- Guard over the cooling-air inlet in a vehicle's sloping hatch.
- The hatch is 3 mm aluminium 5052. Its opening is 440 by 245 mm, with corners rounded by 25 mm. Datum: the opening's centre.
- The guard lies against the hatch's underside. Four 4.2 mm holes for 4 mm rivets are already in the hatch, at ±229 mm across and ±102.5 mm along the slope.
- The closed hatch rests at either side on a fixed ledge, 4.8 mm thick. The ledges' inner edges run down the slope beside the guard, 238 mm from the datum.
- At least 600 cm² must stay open for air.
- Nothing that is more than 20 mm thick in every direction may pass.
- It has to take a hand's push, stones and constant vibration, outdoors.
- Twelve a year.

Air and stones pull in opposite directions, so the mesh is worked out first. Square holes set on their points are 15.9 mm between opposite sides, which stops a 20 mm stone. Webs of about 3.2 mm remain between them. There are 263 holes of 2.53 cm² each: 666 cm², above the 600 asked for and about 62 % of the opening.

The plate is 1.9 mm aluminium 5052-H32, the hatch's own alloy, so the wet joint between them does not corrode as a steel mesh would make it. One laser cut makes outline, mesh and rivet holes. Woven or expanded mesh would need a separate frame.

A solid border reaches past the opening, by 18 mm up and down the slope and 16 mm at the sides, which gives the rivets their land and hides the edge from above. The whole is 472 by 281 mm. All holes stay inside the opening, so none is half covered by the hatch.

The ledges set the width. With 18 mm at the sides too, the guard would be 476 mm wide and fill the whole space between them, so a coat of paint or a slightly skewed hatch would make it jam. At 472 mm across, it has 2 mm free at each side and still 7 mm from the rivets' centres to its edge.

The four corner rivets alone are too few, for the long edges would hang free over 458 mm between them. Reckoned as a beam on those rivets, the guard would shake against the hatch at about 15 Hz, and a push of 100 N in the middle would stress its narrowest section, 78 mm of metal, to about 240 N/mm², past the alloy's yield of some 190. Each long border therefore has three more rivets, at 0 and ±115 mm across and ±131.5 mm along the slope.

The guard then spans the 263 mm between these two rows. With its borders held flat on the hatch, the same push puts 100 × 263 / 8 = 3290 N mm on the 36 mm of metal in its middle 230 mm: about 150 N/mm², below yield. Even if the borders could hinge on their rivets, the frequency would be some 45 Hz. The hatch's designer is asked for six more 4.2 mm holes, at the same places.

The part in build123d (millimetres):

```python
"""Hood grille."""

from math import cos, radians, sin
from build123d import *

THIN = 1.9
SKIN = 3.04
RIVET_HOLE = 4.2
DECK_Z = 1170
DECK_X = 275
SIDE_X = 780
WAIST_Z = 820
BAY_FRONT, BAY_REAR = -370, 430
NOSE = (578, -1150, 845)
TAIL = (575, 1260, 845)
X = Vector(1, 0, 0)
Z = Vector(0, 0, 1)
CUT = Mode.SUBTRACT


def at(origin, z, x=None):
    """A place from its origin and axes."""
    return Location(Plane(Vector(origin), x_dir=None if x is None else Vector(x), z_dir=Vector(z)))


def spot(place, *point):
    """Where a point of that place lies."""
    return (place * Pos(*(point or (0, 0, 0)))).position


def way(place, direction=Z):
    """Where a direction of that place points."""
    return spot(place, *direction) - place.position


def mirrored(place, sx, sy=1, even="y"):
    """The same place on another side, for a piece that is symmetric along its axis 'even'."""
    origin, x, z = (Vector(v.X * sx, v.Y * sy, v.Z) for v in (place.position, way(place, X), way(place)))
    return at(origin, z * (sx * sy if even == "z" else 1), x * (sx * sy if even == "x" else 1))


def ring(circle, count, start=0):
    """Points on a bolt circle."""
    return [(circle / 2 * cos(a := radians(start + 360 * k / count)), circle / 2 * sin(a)) for k in range(count)]


def grid(dx, dy, x=0, y=0):
    """The corners of a rectangle."""
    return [(x + sx * dx / 2, y + sy * dy / 2) for sy in (-1, 1) for sx in (-1, 1)]


def pierce(points, d):
    """Holes in the open sketch."""
    with Locations(*points):
        Circle(d / 2, mode=CUT)


def slope(y0, tip):
    """The hood or the rear slope: x across, y down the slope, z out of the skin."""
    down = Vector(0, tip[1] - y0, tip[2] - DECK_Z).normalized()
    across = X if tip[1] > 0 else -X
    return at((0, y0, DECK_Z), across.cross(down), across)


HOOD, BACK = slope(BAY_FRONT, NOSE), slope(BAY_REAR, TAIL)
REAR_FACET_X = (Vector(SIDE_X, BAY_REAR, WAIST_Z) - Vector(DECK_X, BAY_REAR, DECK_Z)).normalized()
REAR_FACET = at((DECK_X, BAY_REAR, DECK_Z), REAR_FACET_X.cross(Vector(TAIL) - Vector(DECK_X, BAY_REAR, DECK_Z)), REAR_FACET_X)
GRILLES = {"hood": (HOOD * Pos(0, 265), 440, 245), "rear": (BACK * Pos(0, 240), 430, 205), "side": (mirrored(REAR_FACET * Pos(330, 82), -1), 300, 100)}
GRILLE_LAND = 18
SIDE_LAND = 16  # leaves 2 free to the ledge at either side
BORDER_RIVET_XS = (-115, 0, 115)  # along each long border
name = "hood"

_, w, h = GRILLES[name]
pitch = 27
cells = [(i * pitch / 2, j * pitch / 2) for i in range(-w // pitch, w // pitch + 1) for j in range(-h // pitch, h // pitch + 1)
         if (i + j) % 2 == 0 and abs(i) * pitch < w - 16 and abs(j) * pitch < h - 12]
with BuildPart() as mesh:
    with BuildSketch(Plane.XY.offset(-SKIN - THIN)):
        RectangleRounded(w + 2 * SIDE_LAND, h + 2 * GRILLE_LAND, 12)
        pierce(grid(w + GRILLE_LAND, h - 40), RIVET_HOLE)
        pierce([(x, s * (h + GRILLE_LAND) / 2) for s in (-1, 1) for x in BORDER_RIVET_XS], RIVET_HOLE)
    extrude(amount=THIN)
    cell = Solid.extrude(Face(Wire.make_polygon([(u, v, 0) for u, v in ring(pitch - 4.5, 4)])), (0, 0, -2 * SKIN))
    add(mesh.part.cut(*[Pos(u, v) * cell for u, v in cells]), mode=Mode.REPLACE, clean=False)

result = mesh.part
```
